This part splits foam mix from one valve to two spray nozzles on a water cannon. Datum: the point where the valve's axis meets the plane of the nozzles' axes.

- The valve's face is 137.5 mm behind the datum. The valve has a round body of 124 mm, which must be centred, and is clamped by six M8 screws on a 146 mm circle, one of them straight above its middle. Its open disc reaches 15 mm past the face, and is 60.4 mm wide at the face. The passage before it is 66 mm wide.
- Nozzles with M27 × 2 threads, 70 mm to either side, their shoulders 34 mm ahead of the datum along their axes. They point 25° below the line from valve to datum, so that they lie parallel to the main jet.
- Two sheet stays with half-round notches of 68.4 mm are welded on from the front, 125 mm to either side. They carry the foam barrel.
- Open ends may be closed by welded plugs.
- 27 L/s in use, and up to 16 bar, at which the nozzles push back with 1.8 kN.
- 40 pieces a year.

A T-shaped waterway with a tapering inlet suits a sand casting with one core. At 40 a year the pattern is affordable, and A356 takes the welds for stays and plugs.

The cross run is a plain 68 mm cylinder with a 48 mm bore, so the stays' round notches fit it once it is dressed to 68 mm there: sand casting can leave it a millimetre over, and the notches have only 0.4 mm of play. It is open at both ends, 160 mm from the middle, where the core is held and its sand comes out. The 10 mm wall is there for casting and for the nozzles' threads: 16 bar loads it with only 1.6 × 24 / 10 = 4 MPa.

The stem narrows from 66 to 44 mm. At 27 L/s that means 18 m/s. Most of its velocity head, 1000 × 18² / 2 = 1.6 bar, is lost at the turn into the cross run, which I accept to keep the head light.

The flange is 170 mm across and 14 mm thick, with a recess 2.5 mm deep that centres the valve. The nozzle holes are drilled at 25° to the stem. At their edges the round run falls away by 2.8 mm under the nozzles' shoulders, which therefore cannot seal: the threads go in with sealant.

The part in FreeCAD (millimetres):

```python
"""Foam manifold."""

from math import cos, radians, sin, tan

import FreeCAD as App
import Part
from FreeCAD import Vector

CLEAR = {4: 4.5, 6: 6.6, 8: 9, 10: 11, 12: 13.5, 16: 17.5, 20: 22}  # clearance holes
FLANGE_D = 170
FLANGE_PCD = 146
FLANGE_HUB = 128
FLANGE_BOLTS = 6
CAST_FLANGE = 14
VALVE_D = 124
VALVE_SEAT = 2.5
NECK_D = 82
NECK_BORE = 66
NECK_RISE = 25
MANIFOLD_RUN, MANIFOLD_X, MANIFOLD_D, MANIFOLD_BORE, JET_X = 140, 160, 68, 48, 70
JET_THREAD = 27


def polar(r, angle):
    return r * cos(radians(angle)), r * sin(radians(angle))


def circle_of(pcd, count, start=0.5):
    """Bolt places; with start 0.5 they straddle the x axis."""
    return [polar(pcd / 2, 360 * (i + start) / count) for i in range(count)]


def outline(*corners):
    """Face of a polygon in XY; a third number rounds that corner."""
    points = [Vector(corner[0], corner[1], 0) for corner in corners]
    ends = []
    arcs = []
    for i, corner in enumerate(corners):
        p = points[i]
        if len(corner) < 3:
            ends.append((p, p))
            arcs.append(None)
            continue
        r = corner[2]
        u = (points[i - 1] - p).normalize()
        v = (points[(i + 1) % len(points)] - p).normalize()
        half = u.getAngle(v) / 2
        start = p + u * (r / tan(half))
        end = p + v * (r / tan(half))
        middle = p + (u + v).normalize() * (r / sin(half) - r)
        ends.append((start, end))
        arcs.append(Part.Arc(start, middle, end).toShape())
    edges = []
    for i, arc in enumerate(arcs):
        edges.append(Part.LineSegment(ends[i - 1][1], ends[i][0]).toShape())
        if arc:
            edges.append(arc)
    return Part.Face(Part.Wire(edges))


def turned(*profile):
    """Revolves a profile of (radius, height) about the mouth's axis, heights going outwards."""
    section = outline(*[(r, -MANIFOLD_RUN - h, *rounding) for r, h, *rounding in profile])
    return section.revolve(Vector(0, 0, 0), Vector(0, 1, 0), 360)


def rod(a, b, d):
    way = b - a
    return Part.makeCylinder(d / 2, way.Length, a, way)


def both(v):
    return -v, v


FLANGE_HOLES = circle_of(FLANGE_PCD, FLANGE_BOLTS, 0)


def cast_flange(pipe):
    return turned((0, 0), (FLANGE_D / 2, 0), (FLANGE_D / 2, -CAST_FLANGE), (FLANGE_HUB / 2, -CAST_FLANGE),
                  (FLANGE_HUB / 2, -CAST_FLANGE - 5), (pipe / 2 + 1, -CAST_FLANGE - 12, 6),
                  (pipe / 2 - 1, -CAST_FLANGE - 22), (0, -CAST_FLANGE - 22))


def flange_holes(d):
    return [rod(Vector(-y, -MANIFOLD_RUN, x), Vector(-y, -MANIFOLD_RUN + CAST_FLANGE, x), d)
            for x, y in FLANGE_HOLES]


def valve_seat():
    return rod(Vector(0, -MANIFOLD_RUN, 0), Vector(0, -MANIFOLD_RUN + VALVE_SEAT, 0), VALVE_D + 0.1)


def tee_body(half, d, branch, branch_d, blend):
    """A run along x with a branch along y, blended where they meet."""
    tee = rod(Vector(-half, 0, 0), Vector(half, 0, 0), d)
    tee = tee.fuse(rod(Vector(0, 0, 0), Vector(0, branch, 0), branch_d)).removeSplitter()
    return tee.makeFillet(blend, [e for e in tee.Edges
                                  if not e.Degenerated and not isinstance(e.Curve, (Part.Line, Part.Circle))])


STEM_D, STEM_BORE = MANIFOLD_D - 6, MANIFOLD_BORE - 4
JET_WAY = Vector(0, *polar(1, -NECK_RISE))


def manifold_blank():
    blank = tee_body(MANIFOLD_X, MANIFOLD_D, -MANIFOLD_RUN, STEM_D, 10)
    blank = blank.fuse(cast_flange(NECK_D + 2)).removeSplitter()
    neck = turned((0, -35), (NECK_D / 2, -35), (STEM_D / 2, -70), (0, -70))
    return blank.fuse(neck).removeSplitter()


def manifold_way():
    run = rod(Vector(-MANIFOLD_X, 0, 0), Vector(MANIFOLD_X, 0, 0), MANIFOLD_BORE)
    stem = turned((0, 0), (NECK_BORE / 2, 0), (NECK_BORE / 2, -32), (STEM_BORE / 2, -68),
                  (STEM_BORE / 2, -MANIFOLD_RUN), (0, -MANIFOLD_RUN))
    return run.fuse(stem).removeSplitter()


manifold = manifold_blank().cut(manifold_way())
for hole in flange_holes(CLEAR[8]):
    manifold = manifold.cut(hole)
manifold = manifold.cut(valve_seat())
for x in both(JET_X):
    manifold = manifold.cut(rod(Vector(x, 0, 0), Vector(x, 0, 0) + JET_WAY * MANIFOLD_D, JET_THREAD))

result = manifold.removeSplitter()
Part.show(result)
```
